A ring of screw heads at the root of a robot's arm tube needs a cover that people can brush against and a fitter can pull back by hand, without tools. Measured from the joint face, the tube's flange is 182 mm across and 10 mm thick, sixteen M6 heads on a 162 mm circle stand on it up to 16 mm, and the tube itself tapers from 149 mm at the face to 130 mm at 660 mm; the cover goes on over the tube's free far end, which is 145 mm across. It carries no load, works at 0 to 45 °C, and 1,000 a year are wanted.

The cover has to hold itself on and still come off by hand, so I make it a stretched silicone band. It is moulded with a 178 mm bore and grips the 182 mm flange with 2% stretch, so it needs no clip or glue.

The gripping part is a 16 mm high cylinder, as tall as the screw heads. Above it the band closes in as a cone to a thin lip at 40 mm. The hollow under the cone clears the heads by at least 2 mm. The lip's bore is 148.1 mm, just over the tube at that height, and it slides over the 145 mm far end during assembly.

Compression moulding suits this simple ring, since it has no undercut: inside and outside both narrow toward the lip, so the core draws straight out of the wide lower end.

The model, in build123d:

```python
"""Upper arm band."""

import math
from dataclasses import dataclass
from typing import NamedTuple
from build123d import *

class Screws(NamedTuple):
    """A circle of n places for socket screws M m x length; the first stands at the angle start. only: the places that are taken, if not all."""
    pcd: float
    n: int
    m: float
    length: float
    start: float = 0
    only: tuple = ()

    def angles(self):
        return [self.start + 360 * k / self.n for k in self.only or range(self.n)]

    def spots(self):
        return [polar(self.pcd / 2, angle) for angle in self.angles()]


class Seat(NamedTuple):
    """A face that a flange is screwed to: pilot bore, tapped circles, their depth, and the dowel's radius and angle."""
    pilot: float
    pilot_depth: float
    circles: tuple = ()
    thread: float = 0
    dowel: tuple = ()


def polar(r, angle, *z):
    return (r * math.cos(math.radians(angle)), r * math.sin(math.radians(angle)), *z)


UPPER_ARM = 1000
SINK = 0.5  # a counterbore is this much deeper than its head, and twice this wider
TUBE_TIGHT = 0.03
SEAL_W = 4
BEARING_W, BEARING_BOSS, WAVE_H = 7, 3, 1.5  # shaft bearings, the wall round them, the fitted height of their wave washer
WAVE_W, WAVE_PLAY = 3, 0.5  # the washer's strip, and its play in the bearing's seat
CAM_RELIEF, COLLAR_RELIEF = 0.5, 1  # the front plate stands back from the wave generator, and from the rotor's collar
STOP_T = 0.85
STOP_LAND = 1.3
CAP_CORD, SQUEEZE = 2, 0.8  # the cap's O-ring, and the share of the cord that its gland leaves
REGISTER = 2
MOUNT_PLACES, CARRIER_PLACES, LUG_PLACES = (1, 2, 3, 5, 6, 8, 9, 10), (0, 4, 7, 11), (2, 6, 9, 10)  # of twelve; uneven, so that all fits one way only
SHIM_T = 0.15  # friction shim under the flexspline's boss
WINDING_RIM = 3
CAM_WEB = 5
RING_T = 1.5
RING_GAP = 1
RING_CUP = 4
HEAD_T, HEAD_W, HEAD_SINK, TAIL_W, TAIL_LIP = 3, 13, 1.5, 4, 1  # read head and tail bearing in the encoder plate
ENCODER_SCREW = (2, 6)
SHEET_T = 2
SPACER_H = 4
BOARD_SCREW = (3, 16)


@dataclass(eq=False)
class Size:
    """One size of joint module. Its axis is z, from the seam at z = 0 toward the cap; the branch points along +x."""
    name: str
    d: float  # housing
    front: float  # seam to the branch's axis
    back: float  # branch's axis to the cap
    branch: float  # joint's axis to the branch's face
    blend: float
    wall: float
    mouth: float
    seat: Seat  # on the branch
    seat_t: float
    tip_screws: Screws | None  # from inside the branch into an arm tube
    ring_d: float  # cap ring
    ring_h: float
    cap_d: float
    cap_screws: Screws
    o_ring: float  # free bore; it is stretched on
    ledge_t: float  # the housing's ledge, which the drive unit is screwed to
    mount_screws: Screws
    lug_w: float  # lugs for the heat plate and the board
    flange_d: float  # output flange
    flange_t: float
    spigot: tuple  # diameter, length
    flange_screws: Screws
    dowel: tuple
    hub_screws: Screws
    roller: tuple  # crossed roller bearing: outside, pitch circle, width, roller
    roller_flange: float  # on its outer ring, for the gear screws
    gear: int  # strain wave size: pitch circle in tenths of an inch
    ratio: int
    spline: tuple  # circular spline: outside, width
    boss: tuple  # flexspline's boss: outside, thickness
    case: tuple  # gear case: bore, length
    clamp_t: float
    flex_screws: Screws
    gear_screws: Screws
    cam_screws: Screws
    plate_d: float  # front plate
    plate_t: float
    tube: tuple  # cable tube: outside, wall
    tail_d: float  # its bearing
    shaft_d: float
    bearing_d: float
    wave: tuple  # its wave washer: thickness, waves, free height
    seal: tuple  # shaft seal: track, outside
    tube_seal_d: float
    motor: tuple  # stator outside, stator bore, rotor bore, stack, end winding
    carrier_wall: float
    carrier_t: float
    floor_t: float
    lead_slot: float  # way out for the motor's leads
    carrier_screw: tuple
    brake: tuple  # outside, height
    brake_screws: Screws
    pillars: Screws
    board_d: float
    pad: tuple  # gap pad between the bridge and the heat plate; the board presses 0.5 into it
    pad_y: float
    motor_nm: float
    brake_nm: float
    rated: float  # N m at the joint: within the motor's torque at 80% and the gear's limit for the mean load
    peak: float  # the gear's limit at start and stop
    speed: float
    key_start: float | None = None  # where the gear overhangs the flange screws, holes through it let the key in
    tube_tight: float = TUBE_TIGHT  # more in an aluminium flange, whose seat widens as it warms

    def __post_init__(self):
        self.length = self.front + self.back
        self.branch_d = self.d - 1
        self.cup_d = 2.54 * self.gear
        self.tube_bore = self.tube[0] - 2 * self.tube[1]
        self.stator_d, self.gap_d, self.rotor_bore, self.stack, self.winding = self.motor
        self.carrier_d = self.stator_d + 2 * self.carrier_wall
        self.coil_room = (self.bearing_d + 2 * BEARING_BOSS, self.stator_d - 2 * WINDING_RIM + 2)
        self.ledge_bore = self.carrier_d + 1
        self.plate_h = CAM_RELIEF + SEAL_W + WAVE_H + BEARING_W
        self.plate_boss = self.plate_h - COLLAR_RELIEF
        self.wave_d = self.bearing_d - WAVE_PLAY
        self.wave_bore = self.wave_d - 2 * WAVE_W
        self.flats, self.head_d = self.shaft_d - 2, self.shaft_d + 2 * HEAD_W
        self.cap_spigot = self.mouth - 0.5
        self.gland_d = self.cap_spigot + 2 * SQUEEZE * CAP_CORD
        self.carrier_screws = Screws(self.mount_screws.pcd, self.mount_screws.n, *self.carrier_screw, self.mount_screws.start, CARRIER_PLACES)
        self.ring_screws, self.head_screws = Screws(self.cam_screws.pcd, 3, *ENCODER_SCREW, 90), Screws(self.head_d - 5, 3, *ENCODER_SCREW, 90)
        self.board_screws = Screws(self.board_d - 8, 12, *BOARD_SCREW, 0, LUG_PLACES)
        self.key_holes = [] if self.key_start is None else self.flange_screws._replace(start=self.key_start).spots()
        # stations along the axis
        self.z_roller = self.flange_t - 1
        self.z_flex = self.z_roller + self.roller[2] - 1 + SHIM_T
        self.z_case = self.z_roller + self.roller[2] + self.roller_flange
        self.z_spline = self.z_case + self.case[1]
        self.z_plate = self.z_spline + self.spline[1]
        self.z_shaft = self.z_plate - 0.5 - REGISTER
        self.z_tube_seal = self.z_shaft - CAM_WEB - self.cam_screws.m - SINK
        self.z_bearing = self.z_plate + self.plate_h - BEARING_W
        self.z_carrier = self.z_plate + self.plate_t
        self.z_ledge = self.z_carrier + self.carrier_t
        self.z_mount = self.z_ledge + self.ledge_t
        self.z_stack = max(self.z_carrier + REGISTER, self.z_plate + self.plate_h + 1) + 0.5
        self.z_floor = self.z_stack + self.stack + self.winding + 1
        self.z_brake = self.z_floor + self.floor_t
        self.z_rear = self.z_brake - BEARING_W
        self.z_stop = self.z_brake - STOP_LAND - STOP_T
        self.z_ring = self.z_brake + self.brake[1] + RING_GAP
        self.z_tail = self.z_ring - RING_CUP
        self.z_head = self.z_ring + RING_T + RING_GAP
        self.z_encoder = self.z_head + HEAD_T - HEAD_SINK
        self.z_tube = (2 - self.spigot[1], self.z_head + HEAD_T + TAIL_W)
        self.z_heat = self.z_tube[1] + TAIL_LIP + 1
        self.z_board = self.z_heat + SHEET_T + SPACER_H


SHOULDER = Size(
    "Shoulder", d=184, front=115, back=104, branch=106, blend=14, ring_d=189, ring_h=9, cap_d=152, cap_screws=Screws(174, 4, 3, 8, 50),
    wall=6, mouth=164, o_ring=160, seat=Seat(140, 12, (Screws(162, 16, 6, 20),), 14, (81, 11.25)), seat_t=20, tip_screws=None,
    ledge_t=14, mount_screws=Screws(141, 12, 10, 35, 15, MOUNT_PLACES), lug_w=16,
    flange_d=172, flange_t=8, spigot=(140, 11), flange_screws=Screws(162, 16, 6, 20), dowel=(81, 11.25), hub_screws=Screws(90, 8, 10, 20, 22.5),
    roller=(150, 123, 28, 11), roller_flange=12, gear=45, ratio=160, spline=(155, 19), boss=(72, 5), case=(122, 18), clamp_t=4,
    flex_screws=Screws(54, 8, 12, 25), gear_screws=Screws(140, 12, 8, 55), cam_screws=Screws(38, 6, 4, 12),
    plate_d=156, plate_t=16, tube=(30, 1.5), tail_d=37, shaft_d=50, bearing_d=65, wave=(0.6, 4, 3.4), seal=(45, 52), tube_seal_d=47, motor=(115, 87, 72, 50, 6.5),
    carrier_wall=4, carrier_t=6, floor_t=7, lead_slot=20, carrier_screw=(6, 16), brake=(102, 19), brake_screws=Screws(91, 3, 4, 20, 105),
    pillars=Screws(112, 4, 3, 8, 60), board_d=160, pad=(44, 28, 4.5), pad_y=-42, motor_nm=8.2, brake_nm=8, rated=815, peak=1147, speed=120)
ELBOW = Size(
    "Elbow", d=146, front=95, back=84, branch=86, blend=12, ring_d=149, ring_h=7, cap_d=125, cap_screws=Screws(137, 4, 3, 8, 65),
    wall=5, mouth=128, o_ring=125, seat=Seat(96, 6, dowel=(56, 0)), seat_t=12, tip_screws=Screws(112, 8, 8, 25, 22.5),
    ledge_t=12, mount_screws=Screws(115, 12, 6, 30, 15, MOUNT_PLACES), lug_w=11,
    flange_d=134, flange_t=7, spigot=(104, 8), flange_screws=Screws(120, 12, 5, 16, 15), key_start=5, dowel=(60, 0), hub_screws=Screws(62, 8, 8, 16, 22.5),
    roller=(110, 86, 23, 8), roller_flange=10, gear=40, ratio=160, spline=(132, 17), boss=(64, 4), case=(108, 19), clamp_t=3,
    flex_screws=Screws(48, 8, 10, 20), gear_screws=Screws(120, 12, 6, 50, 25), cam_screws=Screws(32, 6, 3, 12),
    plate_d=133, plate_t=13, tube=(25, 1.5), tail_d=32, shaft_d=40, bearing_d=52, wave=(0.5, 4, 3.1), seal=(38, 47), tube_seal_d=40, motor=(85, 63, 51, 30, 5.5),
    carrier_wall=3.5, carrier_t=6, floor_t=6, lead_slot=12, carrier_screw=(3, 12), brake=(74, 14), brake_screws=Screws(65, 3, 3, 16, 105),
    pillars=Screws(83, 4, 3, 8, 60), board_d=124, pad=(34, 18, 4.5), pad_y=-30, motor_nm=3.1, brake_nm=4, rated=350, peak=647, speed=120)
BAND_WALL, BAND_GRIP = 3, 0.02  # a band is moulded this share smaller than the flange that it grips


@dataclass(eq=False)
class Arm:
    """A cast tube along z, from its root's face at z = 0; the pads lie toward -x."""
    length: float
    root_d: float
    waist: tuple  # diameter, place
    tip_d: float
    pads: tuple
    pad: tuple  # length and width of a pad's top
    band: tuple  # diameter, length of its cylinder, whole length
    wall: float
    root: Seat
    root_t: float
    beyond: Size  # the joint at its tip
    tip_t: float
    tip_turn: tuple  # how the next housing's seat faces the tip
    mounts: range  # places of the tie mounts

    def __post_init__(self):
        self.flange_d = self.band[0] - 2 * BAND_WALL
        self.root_screws, self.tip, self.tip_screws = self.root.circles[0], self.beyond.seat, self.beyond.tip_screws
        self.end = Pos(0, 0, self.length) * Rot(*self.tip_turn)
        self.lean = math.degrees(math.atan2(self.root_d - self.waist[0], 2 * self.waist[1]))

    def radius(self, z):
        return (self.root_d + (self.waist[0] - self.root_d) * z / self.waist[1]) / 2


UPPER = Arm(UPPER_ARM - SHOULDER.branch - ELBOW.branch, 149, (130, 660), ELBOW.branch_d, pads=(194, 521), pad=(76, 26), band=(188, 16, 40),
            wall=6, root=SHOULDER.seat, root_t=10, beyond=ELBOW, tip_t=16, tip_turn=(180, 0, 0), mounts=range(60, 641, 145))


def chamfered(corners):
    """The points (r, z) of a turned outline; a third number on a corner is its chamfer."""
    points = []
    for k, (r, z, *size) in enumerate(corners):
        for other in (corners[k - 1], corners[(k + 1) % len(corners)]) if size else ():
            share = size[0] / math.dist((r, z), other[:2])
            points.append((r + (other[0] - r) * share, z + (other[1] - z) * share))
        points += [] if size else [(r, z)]
    return points


def section(corners):
    with BuildSketch(Plane.XZ) as half:
        with BuildLine():
            Polyline(*chamfered(corners), close=True)
        make_face()
    return half.sketch


def band_outline(a):
    """Outside from the lower edge up, then inside from the lip down."""
    d, straight, whole = a.band
    lip, grip = a.radius(whole - BAND_WALL) + 0.1, round((1 - BAND_GRIP) * a.flange_d) / 2
    return [(d / 2, 0), (d / 2, straight, 2), (lip + 1.5, whole)], [(lip, whole), (lip, whole - BAND_WALL), (grip, straight), (grip, 0)]


a = UPPER

outside, inside = band_outline(a)
with BuildPart() as band:
    revolve(section(outside + inside), Axis.Z)

result = band.part
```
